- Job: the air chamber of a soft finger that curls toward its flat palm side.
- Datum: x = 0 at the finger's root, toward the tip; z = 0 on the finger's palm face.
- Air tube: polyurethane, 3.18 mm outside, on the centreline at z = 7.5, straight from x = -11. It ends in a flange 4.6 mm across that seats at x = 1.
- Cable tie: 2.5 mm wide, centred at x = -6, closed to 4.9 mm inside; it must seal the tube.
- Fabric strip: 13 mm wide, on the palm side at z = 3, up to x = 85.6.
- Carbon tow: two opposed helices, 3.8 mm pitch, 1.2 mm wide where they cross on the crest.
- A silicone plug is later cured into the tip end, from x = 64 to 85.6.
- Room: a finger 16 mm wide and 15 mm high, with cover needed all round.
- Air: 0.28 MPa, proved at 0.42. Curl radius about 25 mm.
- 40 a year.

The back must stretch a lot while tow and strip hold everything else. At a 25 mm radius the crest, 11 mm above the strip, lengthens by about 1.4 times, which suits a soft silicone of 30 Shore A. It also bonds to the plug.

It is cast round a rod, so the chamber stays open at the tip for the rod to be drawn. The section is 13 x 11 mm with a half-round back, which the tow can follow without bridging. Walls of 1.8 mm leave a chamber 9.4 mm wide and 7.4 mm high.

The root wall is 3 mm thick and gives the tube's flange its seat. Behind it a collar 8 mm long has a 2.8 mm bore, 0.38 mm tight on the tube. Its outside is 5.5 mm, so tie and tube together squeeze its 1.35 mm wall by about a third.

Ribs 0.4 mm high on the crest fill the spaces between the crossings. They leave 1.2 mm for the tow and set its pitch.

The model, in CadQuery:

```python
"""Index and ring core."""

import cadquery as cq

LENGTH = {"thumb": 80, "index": 88, "middle": 98, "ring": 88, "little": 82}
DIGIT_W = 16
DIGIT_H = 15
SKIN = 1.5  # on the flanks
SKIN_OVER, SKIN_UNDER = 1, 3  # on the back, and on the palm side, where the leads lie
CORE_W = DIGIT_W - 2 * SKIN
CORE_TOP = DIGIT_H - SKIN_OVER
WALL = 1.8  # round the air chamber
ROOT_WALL = 3
CORE_START = -2
CHAMBER_START = CORE_START + ROOT_WALL
CAP_T = 2.4
TOW_PITCH = 3.8
TOW_W = 1.2  # where the two helices cross
TOW_GAP = 0.5  # between them, on the flanks
TOW_PART = 4  # they part this far from the crest
RIB_H = 0.4  # moulded on the core's crest, between the turns
TOW_END, CLOSE_TURNS = 4, 3  # the winding ends this far from the tip, in close turns
INLET_Z = CORE_TOP - CORE_W / 2  # the tubes lie in the moulds' parting, where the core's half-round begins
COLLAR_D, COLLAR_L, COLLAR_BORE = 5.5, 8, 2.8  # 0.38 tight on the tube


def d_section(width, bottom, top, at):
    """A half-round back on a flat palm side, across the digit at x = at."""
    half = width / 2
    return (
        cq.Workplane("YZ", origin=(at, 0, 0))
        .moveTo(half, top - half)
        .lineTo(half, bottom)
        .lineTo(-half, bottom)
        .lineTo(-half, top - half)
        .threePointArc((0, top), (half, top - half))
        .close()
    )


def core_blank(length):
    collar = cq.Workplane("YZ", origin=(CORE_START, 0, INLET_Z)).circle(COLLAR_D / 2).extrude(-COLLAR_L)
    return (
        d_section(CORE_W, SKIN_UNDER, CORE_TOP, CORE_START)
        .extrude(length - CAP_T - CORE_START)
        .union(collar)
    )


def chamber(length):
    """The air chamber, open at the tip, and the tube's socket at its root."""
    socket = (
        cq.Workplane("YZ", origin=(CHAMBER_START, 0, INLET_Z))
        .circle(COLLAR_BORE / 2)
        .extrude(-(ROOT_WALL + COLLAR_L))
    )
    return (
        d_section(CORE_W - 2 * WALL, SKIN_UNDER + WALL, CORE_TOP - WALL, CHAMBER_START)
        .extrude(length - CAP_T - CHAMBER_START)
        .union(socket)
    )


def make_core(length):
    """Low ribs on the crest set the winding's pitch."""
    core = core_blank(length)
    rib = pitch_rib()
    for x in rib_places(length):
        core = core.union(rib.translate((x, 0, 0)))
    return core.cut(chamber(length))


def winding_gap():
    """One gap between the opposed helices: a lens on the back."""
    wide, narrow, flank = (TOW_PITCH - TOW_W) / 2, TOW_GAP / 2, CORE_W / 2
    return (
        cq.Workplane("XY")
        .moveTo(narrow, -flank)
        .threePointArc((wide, 0), (narrow, flank))
        .lineTo(-narrow, flank)
        .threePointArc((-wide, 0), (-narrow, -flank))
        .close()
        .extrude(DIGIT_H)
    )


def pitch_rib():
    """It fills the middle of a gap on the back, and guides the tow on either side."""
    return (
        d_section(CORE_W + 2 * RIB_H, INLET_Z - WALL, CORE_TOP + RIB_H, -TOW_PITCH / 2)
        .extrude(TOW_PITCH)
        .intersect(winding_gap())
        .intersect(cq.Workplane("XY").box(TOW_PITCH, 2 * TOW_PART, 2 * DIGIT_H))
    )


def rib_places(length):
    turns = int((length - TOW_END - CLOSE_TURNS) / TOW_PITCH)
    return [TOW_W / 2 + (k + 0.5) * TOW_PITCH for k in range(turns)]


result = make_core(LENGTH["index"])
```
